At a drone's wing joint, a 7.94 mm metal dowel on the removable wing enters this part by 23 mm and sets the wing's angle; a separate joiner tube 235 mm ahead locates the wing fore and aft, so the dowel must not. The part sits in a 14.6 × 13.2 mm opening, long side fore and aft, in a 3 mm ABS end rib whose outer face is the joint, and it also guides the end of a 10 mm carbon tube on the same axis, which stops 28 mm inside the joint and must slide by about 1.1 mm as the wing shrinks in the cold. Twisting of the wing presses the dowel up or down with about 40 N, customers plug the wing in by hand, and 240 are needed a year.

The dowel needs a close fit in height and freedom fore and aft, so the hole is a slot, 10 mm long and 8.2 mm high. The 0.26 mm of play in height, over 235 mm, lets the wing's angle wander by about 0.03° either way. The 2 mm lengthwise absorbs errors in spacing, which would otherwise make the joint bind.

A slot at one end, a round bore at the other and a collar between them print in one piece of PA12. The block is 14.4 × 13 mm and 40 mm long. A collar 1.5 mm thick lies against the rib's inner face, where it sets the depth and adds glue area. The slot is 24.5 mm deep, so the dowel never reaches its floor when the wing is pushed home.

The slot's mouth is chamfered 0.8 mm to lead the dowel in. The tube's bore is 10.3 mm and 14 mm deep; the tube fills 12 mm of it, which leaves 2 mm to slide.

The model, in OpenSCAD:

```openscad
/* Dowel socket. X runs aft and z = 0 lies in the wing joint. The centre wing's rear spar slides in it; its slot sets the incidence and leaves the joiner alone to locate the wing fore and aft. */

$fn = 96;

SEAT = 0.3;
END_RIB_T = 3;
REAR_SPAR = [10, 9];
DOWEL_SLOT = [10, 8.2];
DOWEL_BLOCK = [14.4, 13];
DOWEL_REACH = 26;

eps = 0.01;


// A hole up from the origin with a lead-in at its start.
module bore(d, depth, lead = 0.4) {
    translate([0, 0, -eps]) cylinder(d = d, h = depth + eps);
    translate([0, 0, -eps]) cylinder(r1 = d / 2 + lead + eps, r2 = d / 2, h = lead + eps);
}

module rounded_rectangle(size, r) {
    offset(r = r) square([size[0] - 2 * r, size[1] - 2 * r], center = true);
}

// A slot up from the origin, its end radius going from r1 to r2.
module slot(size, h, r1, r2) {
    x = (size[0] - size[1]) / 2;
    hull()
        for (side = [-1, 1])
            translate([side * x, 0, 0]) cylinder(r1 = r1, r2 = r2, h = h);
}


difference() {
    union() {
        translate([0, 0, -DOWEL_REACH - 14])
            linear_extrude(DOWEL_REACH + 14) rounded_rectangle(DOWEL_BLOCK, 4);
        translate([0, 0, -END_RIB_T - 1.5])
            linear_extrude(1.5) rounded_rectangle([DOWEL_BLOCK[0] + 6, DOWEL_BLOCK[1] + 6], 5);
    }

    slot_r = DOWEL_SLOT[1] / 2;
    translate([0, 0, 1.5 - DOWEL_REACH])
        slot(DOWEL_SLOT, DOWEL_REACH - 1.5 + eps, slot_r, slot_r);
    translate([0, 0, -0.8])
        slot(DOWEL_SLOT, 0.8 + eps, slot_r, slot_r + 0.8 + eps);

    translate([0, 0, -DOWEL_REACH - 14]) bore(REAR_SPAR[0] + SEAT, 14);
}
```
